- Holds one watercolour tablet, 30 mm across and 4.5 mm thick with a 0.3 mm chamfer below, in a paint tin. The painter pulls it out by hand (2 to 10 N) to change the colour.
- Datum: the deck it stands on, and the axis of its socket.
- Socket: 20.4 mm bore, 4 mm deep. From 2.5 mm down to the bottom, three ribs face inward at radius 9.95 mm and three face outward at radius 9.23 mm, alternating, with lead-ins above.
- Neighbouring pans at 34 mm. At the tin's corners, walls stand 18 and 17.75 mm from the axis and meet in a 7 mm radius.
- The shut lid is 6.6 mm above the deck at its lowest and 9 mm at its highest. The pan must not escape under it.
- Wet colours must not run across to the next pan. A brush presses with 5 N.
- 2.4 million a year.

At 2.4 million a year this is a job for a multi-cavity, two-plate mould, so the shape has no undercuts. The material is white HIPS, with walls of 0.8 to 0.9 mm.

The cup's bore is 30.2 mm, which gives the tablet 0.2 mm of play. A 33 mm square flange leaves 1 mm to the next pan, and its edge rises 0.7 mm to hold back wet paint. Square corners would hit the tin's rounded wall; at R 3.6 they clear it by 0.5 mm.

Below the cup, a foot ring 20 mm across and 0.8 mm thick goes between the socket's ribs, which press it 0.05 mm from each side. A 0.3 mm chamfer guides it in. I estimate a pull of 7 N, still to be tested.

The pan is 6.1 mm high above the deck, so the shut lid lets it rise 2.9 mm at most. The foot is 3.75 mm long and stays in the socket. The flange sits 4.5 mm above the deck, which lets a fingernail under its corners.

The part in CadQuery (millimetres):

```python
"""Pan."""

from math import radians, tan
import cadquery as cq

DRAFT = 1
LEAD_IN = 0.3
SLOPE = tan(radians(DRAFT))
TABLET_D = 30
TABLET_H = 4.5
PAN_W, PAN_CORNER, PAN_EDGE_W, PAN_EDGE_R, PAN_BORE = 33, 3.6, 1.2, 0.4, TABLET_D + 0.2
PAN_WALL, PAN_EDGE_H, PAN_ROOT_R = 0.9, 0.7, 0.25
CUP_R = PAN_BORE / 2 + PAN_WALL
FOOT_D, FOOT_T, FOOT_H = 20, 0.8, 3.75  # longer than the shut lid lets a pan rise

# Square flange with a raised edge
recess = (
    cq.Workplane("XY", origin=(0, 0, TABLET_H + PAN_WALL))
    .rect(PAN_W - 2 * PAN_EDGE_W, PAN_W - 2 * PAN_EDGE_W)
    .extrude(PAN_EDGE_H)
    .edges("|Z")
    .fillet(PAN_CORNER - PAN_EDGE_W)
)
flange = (
    cq.Workplane("XY", origin=(0, 0, TABLET_H))
    .rect(PAN_W, PAN_W)
    .extrude(PAN_WALL + PAN_EDGE_H)
    .edges("|Z")
    .fillet(PAN_CORNER)
    .cut(recess)
    .faces(">Z")
    .edges()
    .fillet(PAN_EDGE_R)
)

# Cup for the tablet, on a foot ring
cup = (
    cq.Workplane("XZ")
    .polyline([
        (0, -FOOT_H),
        (FOOT_D / 2, -FOOT_H),
        (FOOT_D / 2, 0),
        (CUP_R, 0),
        (CUP_R + TABLET_H * SLOPE, TABLET_H),
        (0, TABLET_H),
    ])
    .close()
    .revolve(360, (0, 0), (0, 1))
)
bore = (
    cq.Workplane("XZ")
    .polyline([
        (0, PAN_WALL),
        (PAN_BORE / 2, PAN_WALL),
        (PAN_BORE / 2 + TABLET_H * SLOPE, PAN_WALL + TABLET_H),
        (0, PAN_WALL + TABLET_H),
    ])
    .close()
    .revolve(360, (0, 0), (0, 1))
)
foot_bore = (
    cq.Workplane("XZ")
    .polyline([
        (0, -FOOT_H),
        (FOOT_D / 2 - FOOT_T, -FOOT_H),
        (FOOT_D / 2 - FOOT_T - FOOT_H * SLOPE, 0),
        (0, 0),
    ])
    .close()
    .revolve(360, (0, 0), (0, 1))
)
pan = flange.union(cup).cut(bore).cut(foot_bore)

# Round the circles under the floor, on the floor and under the flange
pan = (
    pan.edges("%CIRCLE")
    .filter(
        lambda edge: edge.radius() > 2 * PAN_CORNER
        and -FOOT_H / 2 < edge.Center().z < TABLET_H + PAN_WALL / 2
    )
    .fillet(PAN_ROOT_R)
)
pan = pan.faces("<Z").edges(cq.selectors.RadiusNthSelector(-1)).chamfer(LEAD_IN)

result = pan
```
